We need the visible ring round the foot of a drinks robot, as two halves. It hides the base and is wiped daily.

Datum: the waist axis and the top of the 8 mm deck below the ring. For each half it has three slots, 12.8 mm wide and 7.5 mm deep radially, their outer edges 136.05 mm from the axis, at 8°, 66° and 172° from one end.

Inside, fittings reach 129 mm from the axis and 74 mm up. The base column's radius is 90 mm at the deck and 86 mm at the top. The shoulder turns above it, from 84 mm up. It grows from 86 to 90 mm in radius at 93 mm up, where wider lugs begin. A half must come off by hand, lifted and then drawn sideways; fingers can reach in below the deck. Load: handling only. 400 halves a year.

Both halves can be one shape, since the slots repeat after half a turn. One mould then makes all 400, with the catches moulded on, so I choose injection-moulded ABS.

The wall is 3 mm thick and 82 mm high, which leaves 2 mm under the turning shoulder. It leans in by 1.5 mm, as draft. The roof runs in to a radius of 91 mm, so that a lifted half passes the shoulder's 90 mm.

Three catches, 12 mm wide and 1.5 mm thick, drop through the slots. Their barbs start 8.4 mm down, 0.4 mm under the deck, and bend in 0.65 mm to pass: a strain of 1.5 × 1.5 × 0.65 / 8.4² = 2%, close to the limit for ABS but fit for occasional removal. Their tops are square, so they hold until they are pressed in from below. The tips end 10.6 mm down, so the half is free before its roof meets the lugs.

CAD program (CadQuery, mm):

```python
"""Collar half."""

import math

import cadquery as cq

WAIST_R = 86
COLLAR_R = 136
COLLAR_HIGH = 82
COLLAR_WALL = 3
COLLAR_BORE_R = WAIST_R + 5  # a half lifts past the shoulder and comes off sideways
DECK_THICK = 8

CATCHES, CATCH, BARB = (8, 66, 172), (12, 1.5), 0.7  # three snap catches a half: angles; width, thickness
BARB_Z, CATCH_TIP = -DECK_THICK - 0.4, -DECK_THICK - 2.6
COLLAR_LEAN = 1.5  # the draft over its height
COLLAR_INSIDE = [(COLLAR_R - COLLAR_WALL, 0), (COLLAR_R - COLLAR_WALL - COLLAR_LEAN, COLLAR_HIGH - COLLAR_WALL)]

# the catch narrows by 3 degrees a side towards its tip
root_y = CATCH[0] / 2
tip_y = root_y + CATCH_TIP * math.tan(math.radians(3))
catch_sides = (
    cq.Workplane("YZ", origin=(COLLAR_R - 5, 0, 0))
    .polyline([(-root_y, 0), (-tip_y, CATCH_TIP), (tip_y, CATCH_TIP), (root_y, 0)])
    .close()
    .extrude(10)
)
catch = (
    cq.Workplane("YZ")
    .polyline([
        (COLLAR_R, 0),
        (COLLAR_R, BARB_Z),
        (COLLAR_R + BARB, BARB_Z),
        (COLLAR_R - 0.2, CATCH_TIP),
        (COLLAR_R - CATCH[1] + 0.2, CATCH_TIP),
        (COLLAR_R - CATCH[1], 0),
    ])
    .close()
    .revolve(360, (0, 0, 0), (0, 1, 0))
    .intersect(catch_sides)
)

half = (
    cq.Workplane("XZ")
    .polyline([
        *COLLAR_INSIDE,
        (COLLAR_BORE_R, COLLAR_HIGH - COLLAR_WALL),
        (COLLAR_BORE_R, COLLAR_HIGH),
        (COLLAR_R - COLLAR_LEAN, COLLAR_HIGH),
        (COLLAR_R, 0),
    ])
    .close()
    .revolve(180, (0, 0, 0), (0, 1, 0))
    .faces(">Z")
    .edges(">Y")
    .fillet(3)
)
for turn in CATCHES:
    half = half.union(catch.rotate((0, 0, 0), (0, 0, 1), turn))

result = half
```
